Hold a network card in a full-height PCI Express chassis. Datum: x inward from the board's end, y up from its contact edge, z from its underside toward the parts.

- Standard size: 18.42 mm wide, 120 mm from foot to flange seat at y = 104.86, outer face at x = −1.9, foot tongue 10.2 mm wide. Chassis screw at z = −1.3, 5.08 mm outside the face, in a 4.42 mm slot open toward −z.
- M3 screws come through the board from the parts side at (10.5, 8.5) and (5.8, 63.1). Fastenings may reach 2.67 mm below the board.
- A module cage with contact fingers needs an opening 15.6 × 10.9 mm, centred at y = 51.2, z = 7.04.
- Lamps shine out at y = 41.3 and 37.9, z = 2.6.

Modules push in with up to 40 N and pull out with up to 90 N. The chassis wall backs the face against the pull, and the card's slot shares the push. It also earths the cage. 200,000 a year.

I use 0.8 mm DC01 steel, nickel plated so that the cage's fingers meet a clean conducting edge. A progressive die makes it in one piece.

The cage opening leaves only two strips, about 7 mm wide together. Flat, they would have 7 × 0.8³/12 = 0.3 mm⁴ against bending. I fold a lip 3.6 mm deep along both long edges, which raises that to about 11 mm⁴. Notches at the lips' ends keep the bends from tearing.

The lower lip lies under the board and grows into two 7 mm wide lugs for the screws. A nut would reach 0.8 + 2.4 = 3.2 mm down, too far, so the lugs are tapped. A 1 mm collar makes the thread 1.8 mm long, 3.6 turns instead of 1.6.

The last 3 mm of the foot tongue is bent in by 5° to find its slot in the chassis. Lamp holes are 2 mm. Above y = 86 the parts-side lip ends and the plate is flat up to the chassis flange; its flex under a 40 N push is to be tested.

CAD program (CadQuery, mm):

```python
"""Full-height bracket."""

from math import radians, sin, tan
import cadquery as cq

BOARD_T = 1.57
SCREWS = [(10.5, 8.5), (5.8, 63.1)]
LAMP_Y, LAMP_Z, LAMP_D = (41.3, 37.9), 2.6, 2
PORT_Y = 51.2
TILT, PIVOT_X = 1, 44.4  # SFP cage for plug-in cards: it rises from the module's contacts, so that mouth and latch clear the chassis
CAGE_W = 14
CAGE_H = 8.95
CAGE_T = 0.25
UNDER_Z = 0.2
LEAF_CREST = 3.4
BOW = 0.55
SILL = 0.9
STEEL_R = 0.6
BRACKET_T = 0.8  # stock sheet, within the standard's 0.86 +- 0.08
FACE_X, BRACKET_W, LOW_Z = -1.9, 18.42, -1.3
HIGH_Z, MID_Z = LOW_Z + BRACKET_W, LOW_Z + BRACKET_W / 2
FULL_TOP = 104.86
FULL_L = 120
TIP_W, TIP_L, TIP_BENT, TIP_ANGLE = 10.2, 7.3, 3, 5
LIP_X = 1.7
RIB_Y = 9
FULL_RIB_END = 86
RELIEF = 1  # a notch at each end of a lip, so that the bend doesn't tear
LUG_W, LUG_END, LUG_R, THREAD_D, THREAD_COLLAR = 7, 3.6, 0.4, 3, 1
JOG_Y, JOG_Z = 97.4, (-4.5, 14.6)
CHASSIS_SLOT = 4.42
WINDOW = (CAGE_W + 2 * (CAGE_T + BOW), CAGE_H + 2 * CAGE_T + BOW + SILL)
WINDOW_Z = BOARD_T + (PIVOT_X - LEAF_CREST) * tan(radians(TILT)) + UNDER_Z - SILL + WINDOW[1] / 2
HANG_HOLE_Y, HANG_HOLE_D = -2.3, 4.4


def outline(shape, corners):
    """A polygon; a corner with a third number is rounded to that radius."""
    points = [cq.Vector(*corner[:2]) for corner in corners]
    for i, corner in enumerate(points):
        radius = corners[i][2] if len(corners[i]) > 2 else 0
        start = end = corner
        if radius:
            before = (points[i - 1] - corner).normalized()
            after = (points[(i + 1) % len(points)] - corner).normalized()
            half = before.getAngle(after) / 2
            start, end = corner + before * (radius / tan(half)), corner + after * (radius / tan(half))
            middle = corner + (before + after).normalized() * (radius / sin(half) - radius)
        shape = shape.lineTo(start.x, start.y) if i else shape.moveTo(start.x, start.y)
        if radius:
            shape = shape.threePointArc((middle.x, middle.y), (end.x, end.y))
    return shape.close()


def formed(plane, path, thickness, radius, width):
    """A strip of sheet whose middle follows the path, with round bends of that inside radius."""
    points = [cq.Vector(*point) for point in path]
    ways = [(b - a).normalized() for a, b in zip(points, points[1:])]
    normals = [cq.Vector(-way.y, way.x) for way in ways]
    left, right = [], []
    for point, before, after in zip(points, normals[:1] + normals, normals + normals[-1:]):
        side = (before + after) * (thickness / 2 / (1 + before.dot(after)))
        turn = round(before.cross(after).z, 6)
        left_r = right_r = 0
        if turn > 0:
            left_r, right_r = radius, radius + thickness
        elif turn < 0:
            left_r, right_r = radius + thickness, radius
        left.append((point.x + side.x, point.y + side.y, left_r))
        right.append((point.x - side.x, point.y - side.y, right_r))
    return outline(plane, left + right[::-1]).extrude(width)


def bracket(top, length, rib_end, head, flange):
    """The bracket without its hang hole; head is the plate's upper outline, flange the plan of the chassis flange."""
    t, r = BRACKET_T, STEEL_R
    mid, tip, shoulder = FACE_X + t / 2, top - length, (BRACKET_W - TIP_W) / 2
    lug_y = (SCREWS[0][1] - LUG_W / 2, SCREWS[1][1] + LUG_W / 2)
    low_bend, high_bend = LUG_R, HIGH_Z - t - r

    spine = [(mid + TIP_BENT * tan(radians(TIP_ANGLE)), tip), (mid, tip + TIP_BENT), (mid, top + t / 2), (FACE_X - 1, top + t / 2)]
    plate = outline(cq.Workplane("YZ"), [
        (rib_end + RELIEF, HIGH_Z, 0.4), (rib_end + RELIEF, high_bend - 0.5, 0.4), (rib_end, high_bend - 0.5, 0.4), (rib_end, high_bend),
        (RIB_Y, high_bend), (RIB_Y, high_bend - 0.5, 0.4), (RIB_Y - RELIEF, high_bend - 0.5, 0.4), (RIB_Y - RELIEF, HIGH_Z, 0.4),
        (tip + TIP_L + shoulder, HIGH_Z, 0.5), (tip + TIP_L, HIGH_Z - shoulder, 0.5), (tip - 1, HIGH_Z - shoulder),
        (tip - 1, LOW_Z + shoulder), (tip + TIP_L, LOW_Z + shoulder, 0.5), (tip + TIP_L + shoulder, LOW_Z, 0.5),
        (lug_y[0] - RELIEF, LOW_Z, 0.4), (lug_y[0] - RELIEF, low_bend + 0.5, 0.4), (lug_y[0], low_bend + 0.5, 0.4), (lug_y[0], low_bend),
        (lug_y[1], low_bend), *head(lug_y[1], low_bend)]).extrude(-5)
    window = cq.Workplane("YZ", origin=(0, PORT_Y, WINDOW_Z)).rect(*WINDOW).extrude(-5).edges("|X").fillet(0.4)
    lamps = cq.Workplane("YZ").pushPoints([(y, LAMP_Z) for y in LAMP_Y]).circle(LAMP_D / 2).extrude(-5)
    part = (
        formed(cq.Workplane("XY", origin=(0, 0, JOG_Z[0])), spine, t, r, HIGH_Z - JOG_Z[0])
        .intersect(plate)
        .cut(window)
        .cut(lamps)
        .faces("<Y").edges("<Z or >Z").fillet(1.9)
    )
    part = part.union(outline(cq.Workplane("XZ", origin=(0, top, 0)), [(FACE_X - u, *rest) for u, *rest in flange]).extrude(-t))

    # Stiffening lip along the parts side
    part = part.union(formed(cq.Workplane("XZ", origin=(0, rib_end, 0)),
                             [(mid, high_bend - 0.2), (mid, HIGH_Z - t / 2), (0, HIGH_Z - t / 2)], t, r, rib_end - RIB_Y))
    part = part.union(outline(cq.Workplane("XY", origin=(0, 0, HIGH_Z)),
                              [(0, RIB_Y), (LIP_X, RIB_Y, 1), (LIP_X, rib_end, 1), (0, rib_end)]).extrude(-t))

    # Lip under the board, with two lugs and their tapped collars
    part = part.union(formed(cq.Workplane("XZ", origin=(0, lug_y[1], 0)),
                             [(mid, low_bend + 0.2), (mid, -t / 2), (0, -t / 2)], t, LUG_R, lug_y[1] - lug_y[0]))
    ends = [x + LUG_END for x, _ in SCREWS]
    part = part.union(outline(cq.Workplane("XY"), [
        (0, lug_y[0]), (ends[0], lug_y[0], 1), (ends[0], lug_y[0] + LUG_W, 1), (LIP_X, lug_y[0] + LUG_W, 1),
        (LIP_X, lug_y[1] - LUG_W, 1), (ends[1], lug_y[1] - LUG_W, 1), (ends[1], lug_y[1], 1), (0, lug_y[1])]).extrude(-t))
    screws = cq.Workplane("XY").pushPoints(SCREWS)
    part = part.union(screws.circle((THREAD_D + t) / 2).extrude(-(t + THREAD_COLLAR)))
    return part.cut(cq.Workplane("XY").pushPoints(SCREWS).circle(THREAD_D / 2).extrude(5, both=True))


low, high = JOG_Z
slot, reach, w = 5.08, 11.43, CHASSIS_SLOT / 2


def head(y, z):
    return [(y, z + 0.5, 0.4), (y + RELIEF, z + 0.5, 0.4), (y + RELIEF, LOW_Z, 0.4), (JOG_Y, LOW_Z, 0.5), (JOG_Y + LOW_Z - low, low, 0.5),
            (FULL_TOP + 1, low), (FULL_TOP + 1, high), (JOG_Y + HIGH_Z - high, high, 0.5), (JOG_Y, HIGH_Z, 0.5)]


flange = [(1, low), (slot - w, low, 0.5), (slot - w, LOW_Z + w, 2.2), (slot + w, LOW_Z + w, 2.2), (slot + w, low, 1),
          (reach - 1.9, low, 0.5), (reach, low + 1.9, 0.5), (reach, 3.5, 0.4), (7, 3.5, 0.4), (7, 6.5, 0.4), (reach, 6.5, 0.4),
          (reach, high, 1.9), (1, high)]
hang_hole = cq.Workplane("YZ").center(HANG_HOLE_Y, MID_Z).circle(HANG_HOLE_D / 2).extrude(FACE_X)

result = bracket(FULL_TOP, FULL_L, FULL_RIB_END, head, flange).cut(hang_hole)
```
